- Closes the left side of a bench instrument and carries the deck's weight down to two feet.
- Datum: outer face, cabinet front (y 0), top of the base plate (z 0), in mm.
- Fits between the front post, which ends at y 32, and the rear panel's inner face at y 445; between the base and the deck's underside at z 270.
- Screws arrive from outside the cabinet, all M4, 16 in from the outer face. Through the base: y 44, 230 and 402. Through the deck: y 70, 240 and 410. Through the rear panel: z 43.5 and 233.5.
- An M4 earth stud stands on the base side at y 330.
- A moulded finger recess, body 31 x 20 under a 49 x 28 frame, sits at y 85, z 132.5.
- Cooling air for a 60 mm fan must pass; a 3 mm rod must not.
- Filled machine: 26 kg on four feet. 500 a year.

Nobody can reach inside to hold a nut once the cabinet is closed, so this panel brings its own threads. It is 1 mm steel, laser cut, folded and powder coated, with M4 clinch nuts then pressed into the flanges.

Top, bottom and rear flanges are 24 mm wide. With the screws 16 mm in from the face, that leaves 8 mm to the flange's edge and keeps the nuts clear of the bend. The front edge, which takes no screws, has a 10 mm return. All bends share one inside radius of 1 mm. The flanges stop 2.5 mm short of the corners, so they fold without touching and need no welding.

Air passes through 120 holes of 2.5 mm, 589 mm² in all, too small for the 3 mm rod. Whether that area cools enough is to be tested with the fan.

The recess gets a 31.3 x 20.3 mm cut-out, 0.15 mm clear all round and hidden by its frame.

The part in CadQuery (millimetres):

```python
"""Left side, drawn in its place in the cabinet: x 0 is the cabinet's middle, so the outer face lies at x -300; y 0 is the cabinet's front; z 0 is the bench, 16.5 below the top of the base plate."""

import cadquery as cq

WIDTH = 600
DEPTH = 446
FOOT_H = 15
WALL_H = 270
THICK = 1.5
THIN = 1
SIDE = WIDTH / 2
BASE_TOP = FOOT_H + THICK
SEAM = BASE_TOP + WALL_H
POST_D = 32
VENT_AT, VENT_PITCH, VENT_COUNT, VENT_D = (326, 205.5), (8, 9.5), (15, 8), 2.5
PULL_AT = (85, 149)
PULL_BODY = (31, 20)
FLANGE, BOLT_X = 24, SIDE - 16  # flanges and their screws
CLINCH = {3: (4.2, 6.3, 1.5), 4: (5.4, 7.9, 2)}  # shank, body, height
FOOT_Y, SIDE_LOW_Y, SIDE_TOP_Y, REAR_Z = (44, DEPTH - 44), (230,), (70, 240, 410), (60, 250)
SIDE_EARTH = (BOLT_X, 330)


def holes(plane, offset, d, points, reach=8):
    """Cutters for round holes that reach to both sides of the plane."""
    return (
        cq.Workplane(plane)
        .workplane(offset=offset)
        .pushPoints(points)
        .circle(d / 2)
        .extrude(reach, both=True)
    )


def folded(plane, t, low, high, first, last, start, end):
    """Wall at SIDE with a flange at its low and high edge, with bends of inside radius t, from start to end along the plane's normal."""
    return (
        cq.Workplane(plane)
        .workplane(offset=start)
        .moveTo(SIDE - first, low)
        .lineTo(SIDE - 2 * t, low)
        .tangentArcPoint((2 * t, 2 * t))
        .lineTo(SIDE, high - 2 * t)
        .tangentArcPoint((-2 * t, 2 * t))
        .lineTo(SIDE - last, high)
        .lineTo(SIDE - last, high - t)
        .lineTo(SIDE - 2 * t, high - t)
        .tangentArcPoint((t, -t))
        .lineTo(SIDE - t, low + 2 * t)
        .tangentArcPoint((-t, -t))
        .lineTo(SIDE - first, low + t)
        .close()
        .extrude(end - start)
    )


def make_right_side():
    front, back = POST_D + 0.5, DEPTH - THIN
    side = folded("XZ", THIN, BASE_TOP, SEAM, FLANGE, FLANGE, 2.5 - back, -front - 2.5)
    side = side.union(folded("XY", THIN, front, back, 10, FLANGE, BASE_TOP + 2.5, SEAM - 2.5))
    side = (
        side.cut(holes("XY", BASE_TOP, CLINCH[4][0], [(BOLT_X, y) for y in FOOT_Y + SIDE_LOW_Y]))
        .cut(holes("XY", SEAM, CLINCH[4][0], [(BOLT_X, y) for y in SIDE_TOP_Y]))
        .cut(holes("XZ", -back, CLINCH[4][0], [(BOLT_X, z) for z in REAR_Z]))
        .cut(holes("XY", BASE_TOP, 4, [SIDE_EARTH]))
    )
    vents = (
        cq.Workplane("YZ", origin=(SIDE, *VENT_AT))
        .rarray(*VENT_PITCH, *VENT_COUNT)
        .circle(VENT_D / 2)
        .extrude(-THIN)
    )
    pull = (
        cq.Workplane("YZ", origin=(SIDE, *PULL_AT))
        .rect(PULL_BODY[0] + 0.3, PULL_BODY[1] + 0.3)
        .extrude(-THIN)
        .edges("|X")
        .fillet(2)
    )
    return side.cut(vents).cut(pull)


result = make_right_side().mirror("YZ")
```
